Please design the hollow lower half of a puppet controller's left forearm. It houses the wrist's roll sensor and bearing. All distances run down the forearm's axis from the elbow.

- Upper half: a 17.96 mm spigot from 46 to 59 mm, with M3 threads at its back at 49.5 and 55.5, then a tongue to 81.5 mm, its outboard face 3.5 mm from the axis. At 69 mm, where it is 6 mm thick, the tongue carries a toggle switch; the case, 5.6 mm high, stands outboard on that face and the lever points inboard. An M3 set screw, reached from the back, holds the switch.
- Roll sensor: 12.7 mm square, mounting face at 93.5, lugs to the rear, fitted from above. Its 11.55 mm collar enters at 95 and is turned to set the sensor's zero; an M3 set screw through this part's back, at 98, then holds it.
- Bush: 10.03 mm, from a shoulder at 102.1 to 112.1.
- Thrust ring: 17.5 mm across, 112.1 to 114.8.
- Hand: a 17 mm hub with a paddle 4 mm wide, pointing inboard, from 115 to 121. It must stop 80° each way, with 0.36 N m.
- Two cable clips, with M3 screws: one inboard at 78 mm, screwed through this part into the tongue, and one outboard at 109.6 mm, screwed into this part.

A 10 N push at 161 mm tilts the bush by 0.54 N m. One a year.

A tube with a bored floor does both jobs, so I turn it from 6061-T6 bar: 22 mm outside, with an 18 mm bore that lets the square sensor pass down to its seat.

The floor, from 95 to 108 mm, is bored 11.6 mm for the collar and 10 mm for the bush. It grips just under 6 mm of the bush, which is enough for 0.54 N m; the rest stands free.

Below the floor the wall continues as a skirt to 120.5 mm. A wedge is milled out of its inboard side, and the two edges left are the roll stops. They are offset by half the paddle's width, so it lands flat at 80°. At a radius of about 10 mm the stop force is only 35 N, so the skirt can be 1.5 mm thick. Only down to 112 mm is it 4.5 mm thick, for the thread of the outboard clip's screw. No separate stop pieces are needed.

A 7 mm notch clears the switch's case, an 8 mm hole its lever, and a 10 x 14 mm window at the back lets the sensor's leads out.

The part in CadQuery (millimetres):

```python
"""Left sleeve.

The elbow is at z = 0 and the forearm hangs down, so a distance of 95 from the elbow is z = -95.
Drawn for the right arm, with +x outboard and +y to the back, then mirrored for the left.
"""

from math import cos, radians, sin
import cadquery as cq

LEAD_IN = 0.3  # chamfer at the mouths of bores and the ends of spigots
RANGE = {"roll": (-80, 80)}
COLLAR_SCREW_AT = 3
SEAT_START = 7.1
LINK_AT = 20
REAR_BORE = 11.6
BUSH_D = 10
WINDOW_R = 2.7
SLEEVE_D, SLEEVE_BORE, SEAM, WRIST = 22, 18, 46, 115
SLEEVE_SCREWS = (49.5, 55.5)
TOGGLE_Z, TOGGLE_FACE, TOGGLE_NOTCH, TOGGLE_OPENING = 69, 3.5, 7, 8
TONGUE_T = 6
SLEEVE_END, SKIRT_END, SKIRT_BORE = 108, 120.5, 19
SKIRT_ROOT, SKIRT_ROOT_BORE = 112, 13  # thick enough for a clip's thread
LEAD_WINDOW_W, LEAD_WINDOW_L, LEAD_WINDOW_Z = 10, 14, 84
ROLL_POT_Z = WRIST - LINK_AT
PADDLE_W = 4


def polar(r, angle):
    return r * cos(radians(angle)), r * sin(radians(angle))


CLEARANCE = {2: 2.4, 2.5: 2.9, 3: 3.4, 4: 4.5, 5: 5.5}
SLEEVE_CLIP_Z, SKIRT_CLIP_Z = 78, 109.6


def turned(profile):
    """Revolves (diameter, height) corners about the z axis."""
    points = [(d / 2, z) for d, z in profile]
    return cq.Workplane("XZ").polyline(points).close().revolve(360, (0, 0), (0, 1))


swing = RANGE["roll"][1]
apex = PADDLE_W / 2 / sin(radians(swing))
edge_x, edge_y = polar(SLEEVE_D, 180 - swing)

# the collar's bore, and the bush's seat behind a shoulder, are in one line below the roll sensor
sleeve = turned([
    (SLEEVE_BORE + 2 * LEAD_IN, -SEAM),
    (SLEEVE_D, -SEAM),
    (SLEEVE_D, -SKIRT_END),
    (SKIRT_BORE, -SKIRT_END),
    (SKIRT_BORE, -SKIRT_ROOT),
    (SKIRT_ROOT_BORE, -SKIRT_ROOT),
    (SKIRT_ROOT_BORE, -SLEEVE_END),
    (BUSH_D, -SLEEVE_END),
    (BUSH_D, -ROLL_POT_Z - SEAT_START - LEAD_IN),
    (BUSH_D + 2 * LEAD_IN, -ROLL_POT_Z - SEAT_START),
    (REAR_BORE, -ROLL_POT_Z - SEAT_START),
    (REAR_BORE, -ROLL_POT_Z - LEAD_IN),
    (REAR_BORE + 2 * LEAD_IN, -ROLL_POT_Z),
    (SLEEVE_BORE, -ROLL_POT_Z),
    (SLEEVE_BORE, -SEAM - LEAD_IN),
])

# the skirt's two edges stop the paddle
paddle_room = (
    cq.Workplane("XY", origin=(0, 0, -SKIRT_END))
    .polyline([(apex, 0), (apex + edge_x, edge_y), (-2 * SLEEVE_D, 0), (apex + edge_x, -edge_y)])
    .close()
    .extrude(SKIRT_END - SLEEVE_END)
)

toggle_notch = cq.Workplane("XY", origin=(TOGGLE_FACE, 0, -TOGGLE_Z)).box(
    SLEEVE_D, 2 * SLEEVE_D, TOGGLE_NOTCH, centered=(False, True, True)
)
toggle_opening = cq.Workplane("YZ", origin=(0, 0, -TOGGLE_Z)).circle(TOGGLE_OPENING / 2).extrude(-SLEEVE_D)

lead_window = (
    cq.Workplane("XZ", origin=(0, 0, -LEAD_WINDOW_Z))
    .rect(LEAD_WINDOW_W, LEAD_WINDOW_L)
    .extrude(-SLEEVE_D)
    .edges("|Y")
    .fillet(WINDOW_R)
)

# holes through one wall, each from the sleeve's axis outward
collar_screw = cq.Workplane("XZ", origin=(0, 0, -ROLL_POT_Z - COLLAR_SCREW_AT)).circle(3 / 2).extrude(-SLEEVE_D)
rear_screws = (
    cq.Workplane("XZ")
    .pushPoints([*((0, -z) for z in SLEEVE_SCREWS), (TOGGLE_FACE - TONGUE_T / 2, -TOGGLE_Z)])
    .circle(CLEARANCE[3] / 2)
    .extrude(-SLEEVE_D)
)
sleeve_clip = cq.Workplane("YZ", origin=(0, 0, -SLEEVE_CLIP_Z)).circle(CLEARANCE[3] / 2).extrude(-SLEEVE_D)
skirt_clip = cq.Workplane("YZ", origin=(0, 0, -SKIRT_CLIP_Z)).circle(3 / 2).extrude(SLEEVE_D)

sleeve = (
    sleeve.cut(paddle_room)
    .cut(toggle_notch)
    .cut(toggle_opening)
    .cut(lead_window)
    .cut(collar_screw)
    .cut(rear_screws)
    .cut(sleeve_clip)
    .cut(skirt_clip)
)

result = sleeve.mirror("YZ")
```
